Operators must be able to read a telegraph relay's resistance (25 ohms) and type (Morse relay) from above. This piece carries that marking on the relay's painted wooden deck.
- Two round-head brass nails, 1.6 mm in diameter with 3.4 mm heads, hold it down. From the piece's centre they stand at (−7, −19.5) and (7, 19.5) mm.
- Free deck around that centre: 26 × 48 mm.
- Sleeves and dusters rub over it daily, so the marking needs protection and no edge may lift.
- It carries no load beyond the nails' grip.
- Yearly need: 1,000.

This is a flat label that gets rubbed, so I make it a brass plate with a raised border. The blank is C260 sheet, 0.91 mm thick, laser cut to 21 × 46 mm, which stays inside the free deck. Square corners and sharp edges, 0.91 mm above the deck, would catch sleeves and dusters, so the corners have a 1 mm radius and the rim's upper edges, outer and inner, a 0.2 mm break.

The field is milled 0.25 mm deep and leaves a rim 1.6 mm wide. The rim keeps hard, flat things off the lettering, but a duster sags into a field 17.8 mm wide and reaches its ground, so printed letters would wear away, and a blank field would tell operators nothing. MORSE RELAY and 25 OHMS therefore stand in two lines along its length, in letters 3 mm high, engraved 0.15 mm deep with a 0.3 mm cutter and filled with black paint. The longer line measures 32.1 mm and ends 1.7 mm short of the nail heads. The remaining 0.66 mm, or 0.51 mm under the letters, is still stiff enough to lie flat under two nails.

The nails sit in opposite corners, so each end is held and the plate cannot swing. Their holes are 1.7 mm. The 3.4 mm heads land wholly inside the field, 0.2 mm clear of the rim on both sides of the corner, so they seat flat.

The model, in CadQuery:

```python
"""Rating plate."""

import cadquery as cq

PLATE_W = 21
PLATE_L = 46
PLATE_T = 0.91
PLATE_RIM = 1.6
PLATE_FIELD = 0.25
PLATE_PINS = [(-7, -19.5), (7, 19.5)]
PIN_HOLE = 1.7
CORNER_R = 1
EDGE_BREAK = 0.2

LETTER_H = 3
LETTER_DEPTH = 0.15  # filled with black paint
LETTER_LINES = {"MORSE RELAY": -3, "25 OHMS": 3}  # each line's middle, across the plate
# Block letters, 5 units wide and 7 high: x and y of each corner, an inner outline last
LETTERS = {
    " ": [],
    "2": ["00 50 51 11 13 43 54 56 47 07 06 46 44 14 03"],
    "5": ["00 40 51 53 44 14 16 56 57 07 03 43 41 01"],
    "A": ["00 10 13 43 40 50 56 47 17 06", "14 44 46 16"],
    "E": ["00 50 51 11 13 43 44 14 16 56 57 07"],
    "H": ["00 10 13 43 40 50 57 47 44 14 17 07"],
    "L": ["00 50 51 11 17 07"],
    "M": ["00 10 15 23 33 45 40 50 57 47 35 25 17 07"],
    "O": ["10 40 51 56 47 17 06 01", "11 41 46 16"],
    "R": ["00 10 13 23 40 50 33 43 54 56 47 07", "14 44 46 16"],
    "S": ["00 40 51 53 44 14 16 56 57 17 06 04 13 43 41 01"],
    "Y": ["20 30 33 55 57 47 45 34 24 15 17 07 05 23"],
}

field = (
    cq.Workplane("XY", origin=(0, 0, PLATE_T - PLATE_FIELD))
    .rect(PLATE_W - 2 * PLATE_RIM, PLATE_L - 2 * PLATE_RIM)
    .extrude(PLATE_FIELD)
    .edges("|Z")
    .fillet(PLATE_RIM)
)

bores = cq.Workplane("XY").pushPoints(PLATE_PINS).circle(PIN_HOLE / 2).extrude(PLATE_T)

# The lines run along the plate's length, with 2 units between letters
unit = LETTER_H / 7
letters = cq.Workplane("XY", origin=(0, 0, PLATE_T - PLATE_FIELD - LETTER_DEPTH))
for line, middle in LETTER_LINES.items():
    for n, letter in enumerate(line):
        start = 7 * n - (7 * len(line) - 2) / 2
        for outline in LETTERS[letter]:
            corners = [(middle + (3.5 - int(v)) * unit, (start + int(u)) * unit) for u, v in outline.split()]
            letters = letters.polyline(corners).close()
letters = letters.extrude(LETTER_DEPTH)

plate = (
    cq.Workplane("XY")
    .box(PLATE_W, PLATE_L, PLATE_T, centered=(True, True, False))
    .edges("|Z")
    .fillet(CORNER_R)
    .cut(field)
    .faces(">Z")
    .edges()
    .chamfer(EDGE_BREAK)
    .cut(bores)
    .cut(letters)
)

result = plate
```
